A bought plastic wheel, 152.4 mm across, has to be driven by a gearmotor shaft that doesn't fit it, and this adapter joins them. Take the inboard end of the wheel's boss as zero. The boss is 26 mm across and 28.5 long, with a plain 12.7 mm bore, and may be drilled from its inboard end. The shaft is 7.94 mm with a flat 3.2 mm from its axis and a 1 mm chamfer at its tip, and ends 12 mm inside the boss. A fixed bracket stands 13 mm inboard, and with the wheel on, tools reach in only through a gap centred 7.5 mm inboard. The joint carries 5.2 N m at stall, 60 N of weight and a 100 N side shove at the tyre, and it must set the wheel's position along the shaft. We need 400 a year for indoor robots.

Bore and spigot must share one axis or the wheel wobbles, so the hub is turned from aluminium 6061 bar and its bore reamed.

A 12.65 mm spigot, 22 mm long, fills most of the boss and holds the wheel upright against a shove. Behind it a 30 mm flange, 12 mm thick, seats the boss and leaves 1 mm to the bracket. The bore is blind and 24 mm deep: the shaft's end meets its floor, which fixes the wheel's position without measuring.

Four screws on a 19.6 mm circle, midway through the boss wall, carry the torque. At stall each takes 5,200 / (4 x 9.8) = 133 N. Counterbores 3 mm deep sink their heads clear of the bracket.

Two 10-32 set screws at right angles, one on the flat, sit 7.5 mm inboard, where the tool reaches. They pass between the wheel screws, which are turned 45° from them.

The part in FreeCAD (millimetres):

```python
"""Wheel hub. The spigot carries the wheel by its bore and four screws drive it. The shaft stops on the floor of the blind bore, under two set screws."""

import FreeCAD as App
import Part
from FreeCAD import Vector

UNF_10 = (4.826, 25.4 / 32)
TYRE_W = 38
TRACK = 254
TOOL_GAP = 11  # between bracket and tyre; a 1/4 in bit passes down its middle to the set screws
BRACKET_T = 3
GEARBOX_FACE = (TRACK - TYRE_W) / 2 - TOOL_GAP - BRACKET_T  # from the robot's centre line, midway between its two driven wheels
RIM_W = 34
WHEEL_BORE = 12.7
HUB_SEAT = -RIM_W / 2  # the boss's inboard end, from the wheel's middle plane; the hub itself is drawn with this end at z = 0
SHAFT_D, SHAFT_OUT = 7.94, 28  # 5/16 in gearmotor shaft
HUB_D, HUB_CHAMFER = 30, 0.5
HUB_GAP = 1  # left to the bracket when the shaft's end meets the floor of the bore
HUB_BACK = TRACK / 2 + HUB_SEAT - GEARBOX_FACE - BRACKET_T - HUB_GAP
HUB_BORE_DEPTH = SHAFT_OUT - BRACKET_T - HUB_GAP
HUB_DRILL, REAM_SHORT = 7.7, 0.6  # the reamer stops short of the floor
HUB_SPIGOT_D, HUB_SPIGOT_L = WHEEL_BORE - 0.05, 22  # for the mower wheel's 1/2 in bore
HUB_SCREWS, HUB_PCD, HUB_SCREW_HOLE, HUB_COUNTERBORE = 4, 19.6, 3.2, (6.2, 3)  # the 0.77 in hub pattern
HUB_SCREW_START = 180 / HUB_SCREWS
SET_SCREW_AT = -(TYRE_W + TOOL_GAP) / 2 - HUB_SEAT
SET_SCREW_TURNS = (0, 90)  # the first bears on the shaft's flat
SET_SCREW_AXES = [App.Rotation(Vector(0, 0, 1), turn).multVec(Vector(0, -1, 0)) for turn in SET_SCREW_TURNS]

back = Vector(0, 0, -HUB_BACK)

hub = Part.makeCylinder(HUB_D / 2, HUB_BACK, back)
hub = hub.fuse(Part.makeCylinder(HUB_SPIGOT_D / 2, HUB_SPIGOT_L)).removeSplitter()
hub = hub.cut(Part.makeCylinder(HUB_DRILL / 2, HUB_BORE_DEPTH, back))
hub = hub.cut(Part.makeCylinder(SHAFT_D / 2, HUB_BORE_DEPTH - REAM_SHORT, back))

rims = [e for e in hub.Edges if isinstance(e.Curve, Part.Circle)]
chamfered = [
    e for e in rims
    if abs(e.CenterOfMass.z + HUB_BACK) < 1e-4
    or abs(e.CenterOfMass.z - HUB_SPIGOT_L) < 1e-4
    or abs(e.Curve.Radius - HUB_D / 2) < 1e-4
]
hub = hub.makeChamfer(HUB_CHAMFER, chamfered)

for i in range(HUB_SCREWS):
    turn = App.Rotation(Vector(0, 0, 1), HUB_SCREW_START + i * 360 / HUB_SCREWS)
    at = turn.multVec(Vector(HUB_PCD / 2, 0, -HUB_BACK))
    hub = hub.cut(Part.makeCylinder(HUB_SCREW_HOLE / 2, HUB_BACK, at))
    hub = hub.cut(Part.makeCylinder(HUB_COUNTERBORE[0] / 2, HUB_COUNTERBORE[1], at))

for axis in SET_SCREW_AXES:
    hub = hub.cut(Part.makeCylinder(UNF_10[0] / 2, HUB_D, Vector(0, 0, SET_SCREW_AT), axis))

result = hub
Part.show(result)
```
